Cables and air hoses pass through the middle of a robot's forearm joint. Round them spins the hollow input shaft of a gear unit, at up to 3,700 rpm. Something must keep the two apart.

Datum: output face of the gear unit, with + toward the wrist.

- Spinning shaft: bore 32.5 mm, from -70 to -2 mm.
- A hub bolted to the output has a recess 56 mm in diameter from 0 to 3 mm, then a 48 mm hole from 3 to 7 mm. Output and hub turn slowly with the forearm.
- The harness twists by up to 270° each way and is dragged sideways where it leaves toward the wrist.
- It needs as wide a way as the shaft allows, for its plugs too.
- Greased cables, no water. 400 a year.

The shaft's bore runs past at about 6 m/s and would soon cut a cable. A fixed liner would do, but one that turns with the forearm also spares the harness some rubbing.

I turn it from acetal, which slides well on cable jackets. In the shaft it is 31.5 mm outside, 0.5 mm clear all round, and 28.5 mm inside. That leaves a wall of 1.5 mm and nearly the whole bore for the harness.

A flange 55.8 mm in diameter and 2.9 mm thick lies in the hub's recess, trapped against the output face, so it needs no screws. The tube reaches 10 mm beyond the shaft's rear end.

Toward the wrist a thicker nose, 40 mm in diameter, stands 10 mm ahead of the flange. The harness pulls sideways on this nose, 11 to 15 mm away from the shaft, and not on the thin wall. The rear mouth is chamfered, by 0.5 mm. At the nose that would be too little: the harness is dragged and twisted over its mouth, and the corners that a chamfer leaves would chafe it. So the nose's inner edge is rounded to a radius of 4 mm, for which its wall of 5.75 mm has room.

CAD program (OpenSCAD, mm):

```openscad
// Elbow cable tube. z = 0 is its rear end and +z points toward the wrist; the gear unit's output face lies at z = 80.

$fn = 96;

LEAD = 0.5;  // lead-in chamfers

// diameter and length of each step; the harness bears on the tube's nose, well ahead of the fast shaft
TUBE = [31.5, 80];
FLANGE = [55.8, 2.9];
NOSE = [40, 10];
BORE = 28.5;
NOSE_ROUND = 4;  // on the nose's inner edge, over which the harness is dragged; it takes the place of the chamfer there

flange_top = TUBE[1] + FLANGE[1];
length = flange_top + NOSE[1];

module half() {
    polygon([
        // outside
        [TUBE[0] / 2 - LEAD, 0],
        [TUBE[0] / 2, LEAD],
        [TUBE[0] / 2, TUBE[1]],
        [FLANGE[0] / 2 - LEAD, TUBE[1]],
        [FLANGE[0] / 2, TUBE[1] + LEAD],
        [FLANGE[0] / 2, flange_top - LEAD],
        [FLANGE[0] / 2 - LEAD, flange_top],
        [NOSE[0] / 2, flange_top],
        [NOSE[0] / 2, length - LEAD],
        [NOSE[0] / 2 - LEAD, length],
        // nose round
        for (k = [0 : 24])
            let (a = 90 + 90 * k / 24)
            [BORE / 2 + NOSE_ROUND + NOSE_ROUND * cos(a), length - NOSE_ROUND + NOSE_ROUND * sin(a)],
        // inside
        [BORE / 2, LEAD],
        [BORE / 2 + LEAD, 0]
    ]);
}

rotate_extrude() half();
```
